- Hand screw that stops a dividing head's index plate from turning, and frees it for helical work.
- Distances run outward from the plate's axis.
- Plate: steel, its rim at 92 mm.
- Lug on the cover: an M12 thread from 93 to 122 mm, pointing straight at the plate's axis.
- A soft shoe sits between screw and rim. It has an 8 mm head 4 mm thick, and a 5.03 mm stem 6 mm long that is pressed into the screw.
- Screw and shoe go in together from outside.
- The plate must hold when a hand pushes the crank with 50 N on a 96 mm arm. Take 0.15 for friction at the shoe.
- Tightened with the fingers, no tools.
- Exposed to coolant and chips.
- One per head, 400 a year.

The hand puts 50 N x 0.096 m = 4.8 Nm on the plate, or 52 N at its rim. At a friction of 0.15 the screw must press with 52 / 0.15 = 350 N.

An M12 thread needs about 0.2 x 0.012 x 350 = 0.84 Nm for that. The head is 39 mm in diameter, so the fingers supply 0.84 / 0.0195 = 43 N at its edge. It is 13 mm thick. If its edge were smooth and wet with coolant, at a friction of about 0.15, thumb and finger would each have to pinch it with 43 / (2 x 0.15) = 143 N, which is more than most hands can do. So the edge has a straight knurl of 1 mm pitch, 0.4 mm deep, that runs out in the chamfers. Its flanks stand at 45 degrees, and skin pressed against them turns the head with as much force as it is pinched with, even without friction. The skin only partly fills the grooves, so I count on half of that: 43 / (2 x 0.5) = 43 N from thumb and finger each.

The screw is turned from free-cutting steel bar and blackened. Its thread is 39 mm long and, when tight, fills all but the inner 3 mm of the lug. A 3 mm relief separates it from the head. When tight, the head stands 16 mm off the lug.

The tip has a 5 mm reamed hole, 7 mm deep, which grips the shoe's stem by 0.03 mm. The stem is 6 mm long, so it cannot touch bottom. The shoe's shoulder seats on the end of the screw and takes the 350 N.

CAD program (build123d, mm):

```python
"""Lock screw. z runs outward from the plate's rim, where the shoe bears: z = 0 is 92 mm from the plate's axis."""

from math import radians, tan
from build123d import *

CUT = Mode.SUBTRACT
PITCH = {3: 0.5, 4: 0.7, 5: 0.8, 6: 1, 8: 1.25, 10: 1.5, 12: 1.75, 16: 2}  # ISO metric coarse
DRILL_POINT = 140


class Holes:
    """Like holes: each place lies on the face, its z pointing out."""
    def __init__(self, places, d, depth, kind="drill", counterbore=(), countersink=0, fine=0):
        self.places, self.d, self.depth = places, d, depth
        self.kind = kind  # or ream, tap, flat
        self.counterbore, self.countersink = counterbore, countersink
        self.fine = fine  # pitch, if not coarse

    @property
    def pilot(self):
        """Diameter and depth of the drilled hole."""
        if self.kind == "tap":
            pitch = self.fine or PITCH[self.d]
            return round(self.d - pitch, 1), self.depth + 3 * pitch
        return (self.d - 0.2, self.depth + 1) if self.kind == "ream" else (self.d, self.depth)


def steps(z, *lengths, edge=0.5, bore=False):
    """A turned outline (diameter, z) from lengths (diameter, up to z, [chamfer]); free corners are chamfered."""
    way, points = -1 if bore else 1, []
    sizes = [None, *(length[0] for length in lengths), None]
    for before, (d, end, *own), after in zip(sizes, lengths, sizes[2:]):
        most = own[0] if own else edge
        a, b = (most if other is None else max(min(most, way * (d - other) / 2), 0) for other in (before, after))
        points += [(d - 2 * way * a, z), (d, z + a), (d, end - b), (d - 2 * way * b, end)]
        z = end
    return list(dict.fromkeys((round(d, 4), round(z, 4)) for d, z in points))


FLIP = Rot(180, 0, 0)
SHOE_H = 4
SHOE_HOLE = Holes([Pos(0, 0, SHOE_H) * FLIP], 5, 7, "ream")
HEAD_D, HEAD_BACK, HEAD_END = 39, 46, 59
KNURL_TEETH, KNURL_DEPTH = 122, 0.4  # 1 mm pitch, for wet fingers
LOCK_SCREW = steps(SHOE_H, (12, 43, 1.2), (9.4, HEAD_BACK), (HEAD_D, HEAD_END, 1))


def turned(outside, inside=None, mode=Mode.ADD):
    """Revolves outlines (diameter, z, [radius of the arc that leads there]) about z."""
    inside = inside or [(0, outside[0][1]), (0, outside[-1][1])]
    points = [*outside, *inside[::-1], outside[0]]
    with BuildSketch(Plane.XZ, mode=Mode.PRIVATE) as section:
        with BuildLine():
            for (d0, z0, *_), (d1, z1, *arc) in zip(points, points[1:]):
                if (d0, z0) != (d1, z1):
                    (RadiusArc if arc else Line)((d0 / 2, z0), (d1 / 2, z1), *arc)
        make_face()
    revolve(section.sketch.faces(), Axis.Z, mode=mode)


def round_piece(outside, inside=None):
    with BuildPart() as piece:
        turned(outside, inside)
    return piece.part


def drill(*groups, angle=DRILL_POINT):
    tools = []
    for holes in groups:
        d, depth = holes.pilot
        point = 0 if holes.kind == "flat" else d / 2 / tan(radians(angle / 2))
        outline = [(0, -depth - point), (d, -depth), (d, -holes.depth), (holes.d, -holes.depth)]
        if holes.counterbore:
            outline += [(holes.d, -holes.counterbore[1]), (holes.counterbore[0], -holes.counterbore[1])]
        if holes.countersink:
            outline += [(holes.d, (holes.d - holes.countersink) / 2), (holes.countersink, 0)]
        tool = round_piece([*outline, (outline[-1][0], 0.1)])
        tools += [place * tool for place in holes.places]
    add(tools, mode=CUT, clean=False)


def knurl(d, z0, z1):
    """Straight grooves with flanks of 45 degrees round a head; they run out in its chamfers."""
    over = 0.05  # the cutter stands proud of the head
    half = KNURL_DEPTH + over
    vee = Face(Wire.make_polygon([(d / 2 - KNURL_DEPTH, 0, z0), (d / 2 + over, -half, z0), (d / 2 + over, half, z0)]))
    groove = Solid.extrude(vee, (0, 0, z1 - z0))
    add([Rot(0, 0, 360 * (k + 0.5) / KNURL_TEETH) * groove for k in range(KNURL_TEETH)], mode=CUT, clean=False)


with BuildPart() as screw:
    turned(LOCK_SCREW)
    drill(SHOE_HOLE)
    knurl(HEAD_D, HEAD_BACK, HEAD_END)

result = screw.part
```
